- Job: encloses the still coil of a fan clutch, carries its speed sensor and plug socket, and takes the arm that stops it turning.
- Datum: clutch axis z; x points along the plug.
- Wound bobbin: radius 32 mm, z 30.5 to 51, copper to 31.5 mm. Two 1 mm coil pins leave it along x at y ±10 mm, z 49.9, and turn up through the sensor board at x 38.2 mm, to z 53.2.
- Steel can over it: inner radius 34.5 mm, rounded 2 mm into its end plate at z 51, with a notch 32.4 mm wide toward +x.
- Six steel teeth spin past at radius 37.2 to 39.2 mm, tips at z 47.6.
- Sensor board 20 x 26.4 x 0.8 mm from x 34.6, parts facing the teeth.
- Five tabs at 5 mm pitch, z 49.9. Plug: nose 27.6 x 7.6 mm from x 59, seal 28.5 x 8.5 mm, shell 33 x 11.6 mm from x 67, keyed, latch on top.
- Arm's rubber bushing: 23 mm long from x 48, at y 33.7, z 49.9; hole 8.4 x 3.8 mm crossed by 9 x 2.4 mm.
- Load: under 1 N m of drag, plus engine shake. Air to 110 °C, salt water.
- 50,000 a year.

Water must not reach the winding, so I mould the body in PA6-GF30 directly round the wound bobbin and the tabs. The jacket is 2.5 mm thick over the copper and clears the can's wall by 0.5 mm. The can's rounded inner corner sets its radius of 34 mm: there its shoulder at z 49.9 clears by 0.25 mm. At 34.2 mm it would clear by only 0.08 mm, less than such mouldings vary, and the can might not seat. Above the shoulder the jacket slopes in to 32.3 mm, which leaves 0.3 mm of plastic round the bobbin's top rim. A block 32 mm wide fills the can's notch and keys the two together.

The teeth run in a channel with 1 mm of clearance all round. Only 1.3 mm of plastic separates it from the sensor's pocket, which keeps the signal strong. The pocket is open on top for potting.

The plug's seal enters a 28 x 8 mm bore, which narrows slightly inward, so it is squeezed about 0.3 mm a side. A rib in the socket lets the plug in one way up.

The bushing sits on a 9 x 4.4 mm post with a crossing rib, behind a barb. The bracket that carries the post is cored from both sides to a 2 mm web with ribs of about 1.7 mm, so it cools evenly. The socket needs one slide along x.

The part in CadQuery (millimetres):

```python
"""Coil body."""

import cadquery as cq

coil_z = 29
play = 0.05
target_r = 39.2
target_t = 2
can_t = 2
can_z = coil_z + 24
barrel_r = 21
bobbin_z, bobbin_r, bobbin_t, bobbin_head, winding_r, jacket_r = coil_z + 1.5, 32, 1.1, 2.6, 31.5, 34
bobbin_top = can_z - can_t
harness_z = bobbin_top - 1.1  # level of coil pins, socket, post and arm
block_r, block_x, block_w, block_z, block_top = 32.5, 58.5, 32, harness_z - 2, harness_z + 7.7
tooth_gap, sensor_wall = 1, 1.3
target_z = harness_z - sensor_wall - tooth_gap
pocket_r, pocket_x, pocket_w, sump_x, sump_w, board_z = 34, 56, 27.6, 49.5, 16.6, harness_z + 1.5
shroud_x, seat_x, mouth_x, shroud_w, shroud_h, hood_w, hood_h = 65, 67, 82, 38.5, 17, 18, 13.3
plug_w = 33
plug_h = 11.6
nose_w = 27.6
nose_h = 7.6
plug_play = 0.4
key_y = 6
key_w = 2
key_z = -4.6
bracket_x, bracket_w, bracket_y, bracket_h = 40.5, 15, 41, 10
post_y, post_w, post_h, post_x, barb_x = 33.7, 9, 4.4, bracket_x + bracket_w / 2, 71
post_rib_t, post_rib_h = 3, 9.6
tab_w, tab_t, tab_l, tab_x, tab_pitch = 2.8, 0.8, 15, 52, 5  # DIN 46244 tabs
tab_ys = [tab_pitch * k for k in range(-2, 3)]
sensor_x = target_r - target_t / 2
lead_ys = tab_ys[0], tab_ys[-1]  # the outer tabs feed the coil
tail_w = 1.2
tail_h = 3.3
pin_d = 1
pin_x = 26.5
pin_bend_r = 1.5
lead_slot_y, lead_slot_w, lead_slot_depth = 7.5, 1.2, 0.6


def outline(corners):
    """A sketch from its corners, (x, y) or (x, y, radius)."""
    points = [cq.Vector(c[0], c[1], 0) for c in corners]
    sketch = cq.Sketch().face(cq.Wire.makePolygon(points, close=True))
    for x, y, radius in (c for c in corners if len(c) == 3):
        sketch = sketch.reset().vertices(cq.NearestToPointSelector((x, y, 0))).fillet(radius)
    return sketch.reset()


def turned(corners):
    """Revolves a section of (r, z) corners about z."""
    return cq.Workplane("XZ").placeSketch(outline(corners)).revolve(360, (0, 0, 0), (0, 1, 0))


def mirrored(half):
    """Corners on one side of x, completed by their mirror image."""
    return [(c[0], -c[1], *c[2:]) for c in half] + half[::-1]


def oval(x0, x1, w, h, taper=0, y=0, z=0):
    """A round-sided prism along x."""
    return cq.Workplane("YZ", origin=(x0, y, z)).slot2D(w, h).extrude(x1 - x0, taper=taper)


def block_plan(r, x, w):
    """From a circle about the axis out to x, w wide."""
    plan = cq.Sketch().push([(x / 2, 0)]).rect(x, w).reset().circle(r, mode="s").clean()
    return plan.reset().vertices("<X").fillet(0.7).reset()


def make_bobbin():
    bore, core, head = barrel_r + play, barrel_r + bobbin_t + 0.1, bobbin_top - bobbin_head
    bobbin = turned([(bore, bobbin_z), (bobbin_r, bobbin_z), (bobbin_r, bobbin_top), (bore + 0.2, bobbin_top)])
    bobbin = bobbin.cut(turned([(core, bobbin_z + bobbin_t, 0.4), (bobbin_r, bobbin_z + bobbin_t - 0.3), (bobbin_r, head + 0.3), (core, head, 0.4)]))

    # A slot leads the wire's start out past the turns
    slot = cq.Workplane(origin=(core - 0.5, lead_slot_y, head)).box(bobbin_r, lead_slot_w, 2 * lead_slot_depth, centered=(False, True, True))
    return bobbin.cut(slot)


def tab_blank(start):
    """A tab with its anchoring waist, and its narrow tail from start."""
    half, anchor = tab_w / 2, (pocket_x + block_x) / 2 - tab_x
    return outline(mirrored([(start, tail_w / 2), (2, tail_w / 2, 0.4), (2.8, half, 0.4), (anchor - 1, half, 0.4), (anchor, half - 0.6, 0.6), (anchor + 1, half, 0.4),
                             (tab_l - 1.2, half, 0.4), (tab_l, half - 0.6, 0.4)]))


def make_terminal():
    half, flat = tab_t / 2, 2 * tab_t
    tail = outline([(flat, -half), (-half, -half, 2 * tab_t), (-half, tail_h), (half, tail_h), (half, half, tab_t), (flat, half)])
    return (
        cq.Workplane(origin=(0, 0, -half)).placeSketch(tab_blank(flat)).extrude(tab_t)
        .union(cq.Workplane("XZ", origin=(0, tail_w / 2, 0)).placeSketch(tail).extrude(tail_w))
    )


def make_coil_pin():
    path = (
        cq.Workplane("XZ")
        .moveTo(pin_x - sensor_x, 0)
        .lineTo(-pin_bend_r, 0)
        .tangentArcPoint((0, pin_bend_r), relative=False)
        .lineTo(0, tail_h)
    )
    return cq.Workplane("YZ", origin=(pin_x - sensor_x, 0, 0)).circle(pin_d / 2).sweep(path)


tab_places = [(tab_x, y, harness_z) for y in tab_ys]
pin_places = [(sensor_x, y, harness_z) for y in lead_ys]


def contacts():
    return [make_terminal().translate(p) for p in tab_places] + [make_coil_pin().translate(p) for p in pin_places]


def board_pocket():
    """The sensor's pocket; the board lies on its floor, with its parts in a sump."""
    pocket = cq.Workplane(origin=(0, 0, block_top)).placeSketch(block_plan(pocket_r, pocket_x, pocket_w)).extrude(board_z - block_top, taper=0.8)
    sump = cq.Workplane(origin=(0, 0, board_z)).placeSketch(block_plan(pocket_r + 0.3, sump_x, sump_w)).extrude(harness_z - board_z, taper=2)
    return pocket.union(sump)


def socket_room():
    room = oval(mouth_x, seat_x, plug_w + plug_play + 0.2, plug_h + plug_play + 0.2, 0.6)
    latch_h = hood_h - 1.8
    room = room.union(cq.Workplane("YZ", origin=(mouth_x, 0, latch_h / 2)).rect(hood_w - 4, latch_h).extrude(seat_x - mouth_x, taper=0.6))

    # A rib on the floor lets the plug in one way up only; its seal passes a lead-in to the closed bore round the tabs
    key_h = key_w + 1
    room = room.cut(cq.Workplane("YZ", origin=(seat_x, key_y, key_z - key_h / 2)).rect(key_w, key_h).extrude(mouth_x - seat_x, taper=0.6))
    room = room.union(oval(seat_x, seat_x - 1.5, nose_w + plug_play + 0.9, nose_h + plug_play + 0.9, 20))
    room = room.union(oval(seat_x, block_x, nose_w + plug_play, nose_h + plug_play, 0.6))
    return room.translate((0, 0, harness_z))


# Jacket round the winding; its shoulder clears the can's rounded corner
body = turned([(winding_r, bobbin_z), (jacket_r - 0.3, bobbin_z), (jacket_r, harness_z), (jacket_r - 1.7, bobbin_top), (winding_r, bobbin_top)])

# Sensor block and ribbed bracket
for z in block_z, block_top:
    body = body.union(cq.Workplane(origin=(0, 0, harness_z)).placeSketch(block_plan(block_r, block_x, block_w)).extrude(z - harness_z, taper=1))
bracket_l = bracket_y - block_w / 2 + 1.5
for way in (1, -1):
    body = body.union(
        cq.Workplane(origin=(bracket_x, bracket_y - bracket_l / 2, harness_z)).rect(bracket_w, bracket_l).extrude(way * bracket_h / 2, taper=1)
    )
for way in (1, -1):
    for y, l in (25, 16.5), (37.2, 4.4):
        recesses = cq.Sketch().push([(-3.3, 0), (3.3, 0)]).rect(5, l).reset().vertices().fillet(0.6).reset()
        body = body.cut(
            cq.Workplane(origin=(bracket_x, y, harness_z + way * bracket_h / 2)).placeSketch(recesses).extrude(way * (1 - bracket_h / 2), taper=1)
        )

# Channel in which the target's teeth pass under the sensor
r0, r1, roof = target_r - target_t - tooth_gap, target_r + tooth_gap, target_z + tooth_gap
body = body.cut(turned([(r0, roof, 0.5), (r1, roof, 0.5), (r1 + 0.3, roof - bracket_h / 2), (r0 - 0.3, roof - bracket_h / 2)]))

# Socket, with a bridge for the plug's latch
body = body.union(oval(pocket_x + 0.5, shroud_x, plug_w, plug_h + 0.6, z=harness_z))
body = body.union(oval(shroud_x, mouth_x, shroud_w, shroud_h, z=harness_z).faces("<X").edges().fillet(2))
hood = (
    cq.Workplane(origin=((seat_x + mouth_x) / 2, 0, harness_z))
    .rect(mouth_x - seat_x, hood_w)
    .extrude(hood_h, taper=1)
    .faces(">Z").edges("|X").fillet(1.5)
)
body = body.union(hood)

# Barbed post for the arm's bushing, its rib
body = body.union(oval(post_x - 1, barb_x, post_w, post_h, y=post_y, z=harness_z))
rib = outline(mirrored([(post_x - 1, post_rib_h / 2), (barb_x - 6, post_rib_h / 2, 3), (barb_x, post_h / 2 - 0.2)]))
body = body.union(cq.Workplane("XZ", origin=(0, post_y + post_rib_t / 2, harness_z)).placeSketch(rib).extrude(post_rib_t))
body = body.union(oval(barb_x, barb_x + 3.5, post_w + 1.4, post_h + 1.4, 25, y=post_y, z=harness_z))

for room in [socket_room(), board_pocket(), make_bobbin(), *contacts()]:
    body = body.cut(room)

result = body
```
